A lifting hook must turn freely under load, and it hangs from this part, which itself hangs on a thrust ball bearing in a cup. Heights count down from the bearing's top face: the bearing has a 12 mm bore, 26 mm outside and 9 mm height; the cup's 5 mm floor below it has a 12.2 mm hole; under that a 28 mm round clevis with an M10 thread, 21 mm deep, carries the hook and must not rub on the floor or ever unscrew. Above the bearing there are 6 mm of room in a 26.2 mm bore. The pull is 1,020 N, 60 pieces a year.

Everything the hook carries passes through this one pin, so it is turned from 42CrMo4 in one piece with its head. The head is 24 mm across, which covers nearly all of the bearing's upper washer and clears the bore. It is 5 mm high and leaves 1 mm above.

The shank is 11.97 mm, a sliding fit in the bearing. It is 16 mm long, while bearing and floor take 14, so the clevis tightens against its shoulder and still hangs 2 mm clear of the floor. With a plain round head, nothing could hold the pin against that tightening: the head has only 1.1 mm around it in the bore, and turns on the bearing. So its top has a hexagon socket, 6 mm across flats and 4 mm deep, for a key from above while the cup is still open.

Below follows 16 mm for the M10 thread, with a 7.6 mm relief at the shoulder so that the clevis seats fully. A 3 mm hole is drilled through clevis and pin together once they are tight, and a spring pin in it stops any unscrewing. That hole is the weakest section, about 28 mm²: 1,020 / 28 = 36 MPa.

CAD program (CadQuery, mm):

```python
"""Swivel pin."""

import math

import cadquery as cq

RELIEF = 3
THRUST = (12, 26, 9)
NECK_PIN = (3, 26)
NECK_PIN_DOWN = 9.5
PIN_HEAD, PIN_SHANK, PIN_THREAD, PIN_NECK = (24, 5), 16, 16, 7.6
PIN_SOCKET = (6, 4)  # across flats, and deep: a key holds the pin while the clevis is tightened

head, high = PIN_HEAD
shank, end = THRUST[0] - 0.03, -PIN_SHANK - PIN_THREAD

pin = (
    cq.Workplane("XZ")
    .polyline([
        (0, end),
        (10 / 2, end),  # M10
        (10 / 2, -PIN_SHANK - RELIEF),
        (PIN_NECK / 2, -PIN_SHANK - RELIEF),
        (PIN_NECK / 2, -PIN_SHANK),
        (shank / 2, -PIN_SHANK),
        (shank / 2, 0),
        (head / 2, 0),
        (head / 2, high),
        (0, high),
    ])
    .close()
    .revolve(360, (0, 0, 0), (0, 1, 0))
    .faces("<Z").edges().chamfer(1)
    .faces(">Z").edges().chamfer(0.5)
)

socket = (
    cq.Workplane("XY", origin=(0, 0, high))
    .polygon(6, PIN_SOCKET[0] / math.cos(math.pi / 6))
    .extrude(-PIN_SOCKET[1])
)
cross_hole = (
    cq.Workplane("XZ", origin=(0, 0, -PIN_SHANK - NECK_PIN_DOWN))
    .circle(NECK_PIN[0] / 2)
    .extrude(head / 2, both=True)
)

result = pin.cut(socket).cut(cross_hole)
```
